- Carries the head of an arm-therapy machine on a level tilt axis and locks it every 15°.
- Datum: tilt axis along y, middle of the joint; z up, −x toward the patient's hand.
- Axle 17.95 mm; bronze washers leave 12.1 mm between them.
- A mating ring with 24 dog teeth, radius 12.5 to 17.5 mm, 2 mm deep, engages from −y; one of its teeth points along +x.
- A flat stem top, 32 mm wide, lies 18.1 mm below the axis and must stop the tilt at 0° and 90°, hand end going down.
- Stem and head swivel ±55° about z on a fixed post cap, which the block must clear at every tilt: 38 mm along x, 54 mm along y, corners of 9 mm, top at z = −40.
- A 60 × 15 mm tube stands at z = 54. Two M6 × 120 cap screws at x = ±24 come from below, with 12 mm of grip above z = 154.
- Support plates bear at y = ±20, with M5 screws at x = −29 and −13, z = 38.
- Up to 95 N m about the axis. Indoor; 250 yearly.

Tilt load decides the teeth. At 15 mm mean radius, 95 N m is 6.3 kN. Spread over 24 flanks of 5 × 2 mm it is 26 MPa; if only a third bear, 79 MPa. Bending at the teeth's 1.9 mm roots is harder on them: 87 MPa, or 260 MPa if only a third bear. 6061-T6 yields at 276 MPa and stands that, in the worst case only just, so the teeth are milled in one piece with the block and no ring has to be attached.

A 12 mm tongue fits between the washers, with an 18 mm bore. One lower corner is rounded to 18 mm so that it can swing past the stem. The flat underside then stops the tilt at 0° and the front flank at 90°.

The post cap decides where the block ends in front. At 90° that end hangs 28 mm from the swivel axis, where the cap's corners reach 29.5 mm at 55° of swivel, so it has to pass above them. At x = −39 it hangs 39 mm below the tilt axis and passes 1 mm above the cap. An end at x = −45 would hang 5 mm below the cap's top and strike it once the head is swivelled more than 38°, by up to 1.5 mm. The support plates reach forward to x = −36 and still bear fully.

Above it, the block is 40 mm wide to meet both support plates and 26 mm high. Fillets of 7.5 mm stand at the tongue's front and rear, but the long screws' counterbores cut most of them away. The bare root of 36 × 12 mm takes 95 N m at 37 MPa and holds without them. The long screws sit in 11 mm counterbores, 18 mm deep, which puts their heads at the height that gives 12 mm of grip.

Outline, tongue and teeth are milled from both sides; the long screws' holes follow from below.

The model, in CadQuery:

```python
"""Head block."""

import math
import cadquery as cq

POST_X = 35
TILT_Z = 646
TONGUE_R, TONGUE_T = 18, 12
DOG_TEETH = 24
TOOTH_RING = (12.5, 17.5)
TOOTH_H = 2
TOOTH_PLAY = 0.1
AXLE_D = 18
BLOCK_X, BLOCK_W, BLOCK_BOTTOM, BLOCK_TOP = (-39, 33), 40, 674, 700  # x from the tilt axis, the front end 1 mm above the post cap at 90 degrees; heights from the floor, like TILT_Z
RISER_SCREW_X = 24
RISER_SCREW_L = 120
RISER_GRIP = 12
ELBOW_Z = 802
FOOT_Y = (-2, 16)
REST_TONGUE_X = 14
REST_SCREW_X = 8
REST_SCREW_Z = 684
PITCH = {2: 0.4, 3: 0.5, 4: 0.7, 5: 0.8, 6: 1, 8: 1.25, 10: 1.5, 12: 1.75}
CORE = {2: 1.6, 3: 2.5, 4: 3.3, 5: 4.2, 6: 5, 8: 6.8, 10: 8.5, 12: 10.2}
CLEAR = {2: 2.4, 3: 3.4, 4: 4.5, 5: 5.5, 6: 6.6, 8: 9, 10: 11}


def bore(places, d, depth):
    """A plain hole, down from each of the current places."""
    return places.circle(d / 2).extrude(-depth)


def tapped(places, d, depth):
    """A blind thread, with the tap drill two pitches deeper."""
    return bore(places, d, depth).union(bore(places, CORE[d], depth + 2 * PITCH[d]))


def groove_half(radius):
    """Half the width of the gap between two dog teeth."""
    return radius * math.tan(math.radians(90 / DOG_TEETH)) + TOOTH_PLAY / 4


def tooth_ring():
    """Dog teeth on y = 0, pointing to -y; the flanks point to the axis, so two rings bed along their whole width."""
    inner, outer = TOOTH_RING[0] - 1, TOOTH_RING[1] + 1
    ring = cq.Workplane("XZ").circle(TOOTH_RING[1]).circle(TOOTH_RING[0]).extrude(TOOTH_H)
    gap = (
        cq.Workplane("XZ")
        .polyline([(r, s * groove_half(r)) for r, s in ((inner, -1), (outer, -1), (outer, 1), (inner, 1))])
        .close()
        .extrude(TOOTH_H)
    )
    for i in range(DOG_TEETH):
        ring = ring.cut(gap.rotate((0, 0, 0), (0, 1, 0), i * 360 / DOG_TEETH))
    return ring


RISER_TOP = ELBOW_Z + FOOT_Y[0]
RISER_SEAT = RISER_TOP + RISER_GRIP - RISER_SCREW_L
REST_SCREWS_X = [REST_TONGUE_X + s * REST_SCREW_X for s in (-1, 1)]


def make_head_block():  # the tilt axis is y
    bottom, top = BLOCK_BOTTOM - TILT_Z, BLOCK_TOP - TILT_Z
    part = (
        cq.Workplane("XY", origin=(sum(BLOCK_X) / 2, 0, bottom))
        .box(BLOCK_X[1] - BLOCK_X[0], BLOCK_W, top - bottom, centered=(True, True, False))
        .edges("|Y")
        .fillet(3)
    )

    corner = -TONGUE_R * math.sqrt(0.5)
    tongue = (
        cq.Workplane("XZ")
        .moveTo(0, -TONGUE_R)
        .lineTo(TONGUE_R, -TONGUE_R)
        .lineTo(TONGUE_R, bottom)
        .lineTo(-TONGUE_R, bottom)
        .lineTo(-TONGUE_R, 0)
        .threePointArc((corner, corner), (0, -TONGUE_R))
        .close()
        .moveTo(0, 0)
        .circle(AXLE_D / 2)
        .extrude(TONGUE_T / 2, both=True)
    )
    part = (
        part.union(tongue)
        .edges("|Y")
        .edges(cq.selectors.BoxSelector((-TONGUE_R - 1, -TONGUE_T, bottom - 1), (TONGUE_R + 1, TONGUE_T, bottom + 1)))
        .fillet(7.5)
    )

    riser_screws = cq.Workplane(cq.Plane((0, 0, bottom - 6), (1, 0, 0), (0, 0, -1))).pushPoints(
        [(s * RISER_SCREW_X, 0) for s in (-1, 1)]
    )
    part = part.cut(bore(riser_screws, CLEAR[6], top - bottom + 6))
    part = part.cut(bore(riser_screws, 11, RISER_SEAT - BLOCK_BOTTOM + 6))

    for s in (-1, 1):
        side = cq.Plane((0, s * BLOCK_W / 2, REST_SCREW_Z - TILT_Z), (1, 0, 0), (0, s, 0))
        for x in REST_SCREWS_X:
            part = part.cut(tapped(cq.Workplane(side).center(x - POST_X, 0), 5, 11.5))

    return part.union(tooth_ring().translate((0, -TONGUE_T / 2, 0)))


result = make_head_block()
```
